- Stiff inside of a robot thumb's tip. It turns with a servo horn and carries a soft, pointed cap.
- Datum: the horn's axis; heights run toward the tip, depths forward from the horn's face.
- Horn: 14 mm across, four M2 threads on a 10 mm circle, centre screw with a 5.8 mm head to be reached from behind.
- Cap: from 14.3 to 44.2 mm up, about 24 mm at its widest, narrowing to a point from 32 mm on. Its middle plane lies 2.3 mm in front of the horn's face.
- Load: 15 N at the pad, 38 mm from the axis, from any side.
- Dry indoor use; 10 needed yearly.

The horn's face lies behind the cap's middle plane, so a straight plate would leave thin silicone at the back and too much in front. The core is cranked: a 3 mm disc on the horn, a short riser, and a 3 mm tongue that runs exactly in the cap's middle plane. It is milled from 6061-T6, outline, holes and the disc's seat on the horn from the front, then the back of the tongue. At ten a year a bending tool for so tight a step isn't worth making.

The tongue is 9 mm wide and tapers into the point, ending 3.4 mm below it, so the tip has backing but stays soft. Two 3.5 mm holes let the silicone key through. At the lower one, 15 N x 16 mm on 5.5 x 3 mm is 29 MPa. The weak section is the disc across its two upper screw holes, when the pad is pushed from the front: 15 N x 34.5 mm on 8.4 x 3 mm is 41 MPa, against a yield of at least 240 MPa.

The disc has four 2.2 mm screw holes and a 6 mm hole for the horn's centre screw.

CAD program (build123d, mm):

```python
"""Thumb core.

The origin is on the horn's axis; z runs toward the tip and y backward. The horn's face lies at y = 3.8.
"""

import math
from collections import namedtuple
from build123d import *

BASE_AT, BASE_TILT = (-19.4, 25.4), 45  # thumb base axis where it leaves its servo
ARM_REACH, ARM_OFFSET = 39.2, 11.4      # thumb proximal axis, across and along the base axis
THUMB_LEAN = 20                         # thumb link from upright; the tip stands upright
SERVO_MID = 5.75                        # output axis to the middle of the case
EAR_T = 1.2
EAR_PITCH = 28.5
EAR_FAR = EAR_PITCH / 2 + SERVO_MID
JOURNAL_D = 6
SHOULDER = 1.2
PAIR_LENGTH = 2 * EAR_FAR               # two servos end to end, inner ears stacked: index and thumb links
HORN_D = 14
HORN_H = 3.2
HORN_PCD = 10
HORN_FACE = SHOULDER + HORN_H
HORN_TURN = 25                          # first horn hole from the arm's length
KEY_HOLE_D = 3.5
THUMB_NECK, THUMB_RISER, THUMB_TONGUE_Y = 9, (13, 17), (0, 3)   # tongue inside the cap
THUMB_TONGUE_TIP = [(0.5, 34, 4), (0.6, 39, 1.8), (-0.5, 33.5, 4)]   # it tapers into the cap's point: x, z, radius
THUMB_KEY_HOLES = (22, 30)
ARM_T = 3
THUMB_TOP = EAR_T / 2                   # the two case tops lie this far behind and before y = 0
CLEAR_M2 = 2.2
X = Vector(1, 0, 0)
Y = Vector(0, 1, 0)


def across(y):
    """Sketch plane with x and z, at depth y; positive extrusions run toward -y, the thumb's front."""
    return Plane.XZ.offset(-y)


def profile(corners):
    """Closed outline through (u, v) or (u, v, corner radius)."""
    points, runs = [Vector(c[0], c[1]) for c in corners], []
    for k, (corner, p) in enumerate(zip(corners, points)):
        if len(corner) < 3:
            runs.append((p,))
            continue
        a, b = (points[k - 1] - p).normalized(), (points[(k + 1) % len(points)] - p).normalized()
        half, r = math.acos(a.dot(b)) / 2, corner[2]
        runs.append((p + a * (r / math.tan(half)), p + (a + b).normalized() * (r / math.sin(half) - r), p + b * (r / math.tan(half))))
    return closed(runs)


def belt(circles):
    """Outline stretched anticlockwise round (u, v, radius); radius 0 is a corner."""
    def normal(a, b):
        angle = math.atan2(b[1] - a[1], b[0] - a[0]) - math.acos((a[2] - b[2]) / math.dist(a[:2], b[:2]))
        return angle % math.tau
    runs = []
    for k, c in enumerate(circles):
        start, end = normal(circles[k - 1], c), normal(c, circles[(k + 1) % len(circles)])
        sweep = (end - start) % math.tau
        runs.append([Vector(c[0] + c[2] * math.cos(start + f * sweep), c[1] + c[2] * math.sin(start + f * sweep)) for f in ((0, 0.5, 1) if c[2] else (0,))])
    return closed(runs)


def closed(runs):
    """Face from corners and three-point arcs, joined by straight lines."""
    edges = []
    for run, following in zip(runs, runs[1:] + runs[:1]):
        if len(run) == 3:
            edges.append(Edge.make_three_point_arc(*run))
        if (run[-1] - following[0]).length > 1e-6:
            edges.append(Edge.make_line(run[-1], following[0]))
    face = Face(Wire(edges))
    return face if face.normal_at().Z > 0 else -face


def patch(u0, u1, v0, v1, r=0):
    return profile([(u, v, r) if r else (u, v) for u, v in ((u0, v0), (u1, v0), (u1, v1), (u0, v1))])


Bore = namedtuple("Bore", "kind d at way depth blind lead", defaults=(False, 0))
THREAD_PITCH = {2: 0.4, 3: 0.5}
SINK_D = 4.5


def pilot(hole):
    """Diameter and depth of the drill that goes before a tap or reamer."""
    return (hole.d - THREAD_PITCH[hole.d], hole.depth + 1) if hole.kind == "tap" else (round(hole.d - (0.1 if hole.d < 3 else 0.2), 1), hole.depth + 0.7)


def cut_holes(holes):
    for hole in holes:
        mouth = Plane(Vector(hole.at), z_dir=hole.way)
        add(Solid.make_cylinder(hole.d / 2, hole.depth, mouth), mode=Mode.SUBTRACT)
        if hole.blind and hole.kind in ("tap", "ream"):
            d, depth = pilot(hole)
            add(Solid.make_cylinder(d / 2, depth, mouth), mode=Mode.SUBTRACT)
        lead = (SINK_D - hole.d) / 2 if hole.kind == "sink" else hole.lead
        if lead:
            add(Solid.make_cone(hole.d / 2 + lead, hole.d / 2, lead, mouth), mode=Mode.SUBTRACT)


def frame(origin, x_dir, z_dir):
    return Location(Plane(origin, x_dir=x_dir, z_dir=z_dir))


def spot(place, x=0.0, y=0.0, z=0.0):
    return (place * Pos(x, y, z)).position


ARM_AT = Pos(BASE_AT[0], 0, BASE_AT[1]) * Rot(0, 180 + BASE_TILT, 0)
THUMB_AT = Pos(spot(ARM_AT, ARM_REACH, 0, ARM_OFFSET)) * Rot(0, -THUMB_LEAN, 0)
THUMB_TIP_AT = Pos(spot(THUMB_AT, z=PAIR_LENGTH))
HORN_SEATS = [ARM_AT * Rot(0, 0, HORN_TURN), ARM_AT * frame((ARM_REACH, THUMB_TOP, ARM_OFFSET), X, Y) * Rot(0, 0, 45),
              THUMB_TIP_AT * frame((0, -THUMB_TOP, 0), X, Y) * Rot(0, 0, 45)]
HORN_HOLES = [(HORN_PCD / 2 * math.cos(a := k * math.pi / 2), HORN_PCD / 2 * math.sin(a)) for k in range(4)]


def horn_holes(seat):
    """Clearance holes of a piece that is screwed to the horn on this seat, and its centre over the horn screw."""
    way = Plane(seat).z_dir
    return [Bore("drill", CLEAR_M2, spot(seat, u, v, HORN_FACE + ARM_T), -way, ARM_T) for u, v in HORN_HOLES] + [
        Bore("drill", JOURNAL_D, spot(seat, z=HORN_FACE + ARM_T), -way, ARM_T)]


THUMB_CORE_Y = HORN_FACE - THUMB_TOP
THUMB_KEYS = [Bore("drill", KEY_HOLE_D, (0, THUMB_TONGUE_Y[0], z), Y, THUMB_TONGUE_Y[1] - THUMB_TONGUE_Y[0]) for z in THUMB_KEY_HOLES]
THUMB_CORE_HOLES = horn_holes(THUMB_TIP_AT.inverse() * HORN_SEATS[2]) + THUMB_KEYS
holes = THUMB_CORE_HOLES

half = THUMB_NECK / 2
with BuildPart() as core:
    with BuildSketch(across(THUMB_CORE_Y)):
        add(belt([(0, 0, HORN_D / 2), (half, THUMB_RISER[0], 0), (-half, THUMB_RISER[0], 0)]))
    extrude(amount=-ARM_T)
    with BuildSketch(across(THUMB_TONGUE_Y[0])):
        add(patch(-half, half, *THUMB_RISER))
    extrude(amount=THUMB_TONGUE_Y[0] - THUMB_CORE_Y - ARM_T)
    with BuildSketch(across(THUMB_TONGUE_Y[0])):
        add(belt([(-half, THUMB_RISER[0], 0), (half, THUMB_RISER[0], 0), *THUMB_TONGUE_TIP]))
    extrude(amount=THUMB_TONGUE_Y[0] - THUMB_TONGUE_Y[1])
    cut_holes(holes)

result = core.part
```
